- A track is tightened by pushing its front wheel forward. This block carries one end of that wheel's axle and slides in the track frame.
- Datum: the axle's centre; "back" is toward the screw that pushes.
- Axle end: 25.04 mm across, pressed in. The axle's shoulder is 43.25 mm from the track's middle, and the frame wall is at 59 mm.
- Rails: two square bars above and below, 61.5 mm apart, from 58 mm ahead to 257 mm back. The block moves 20 mm ahead and 55 mm back.
- Cross bridge: its flat face meets the block 160 mm back, with clearance holes for two M8 screws, 36 mm apart in height; the screws reach 15 mm past that face.
- Load: up to 17 kN on the axle's end, of which 12.5 kN runs back to the bridge.
- Mud, grit; moved by hand a few times a year. 480 a year.

Push and guidance are the two jobs, and a flat bar shape does both. The block is laser cut from 15 mm S355, then reamed, tapped and zinc plated.

It is 60 mm high, which leaves 0.75 mm to each rail, enough to slide when dirty. Its outer face has the same play to the frame wall. It reaches 35 mm ahead of the axle and 160 mm back, so 195 mm of length lies between the rails and the block can't tilt far. At both ends of its travel it stays on them. The front corners are cut off by 10 mm.

The stresses are low: 17,000 / (25 x 15) = 45 MPa in the bore, and 12,500 / (60 x 15 - 100) = 16 MPa along the block, where the two screw holes take 100 mm2.

The bridge's M8 threads go into the back edge, 20 mm deep. They leave 3.5 mm of steel on each side, so 15 mm is about as thin as this joint allows.

CAD program (build123d, mm):

```python
"""Slide block, drawn lying flat: x runs back from the axle's centre, y is the height and z the thickness."""

from build123d import *

SIDES = (-1, 1)  # below and above the axle's line
SLIDE_H = 60
SLIDE_T = 15
SLIDE_L = 160
SLIDE_NOSE = 35
STUB_D = 25
BRIDGE_SCREWS = 36
BRIDGE_SCREW_DEEP = 20
FROM_LEFT = (Align.MIN, Align.CENTER)

with BuildPart() as block:
    with BuildSketch() as outline:
        with Locations((-SLIDE_NOSE, 0)):
            Rectangle(SLIDE_NOSE + SLIDE_L, SLIDE_H, align=FROM_LEFT)
        chamfer(outline.vertices().group_by(Axis.X)[0], 10)
    extrude(amount=SLIDE_T)
    Hole(STUB_D / 2)
    with Locations(*[Location((SLIDE_L, s * BRIDGE_SCREWS / 2, SLIDE_T / 2), (0, 90, 0)) for s in SIDES]):
        Hole(8 / 2, BRIDGE_SCREW_DEEP)

result = block.part
```
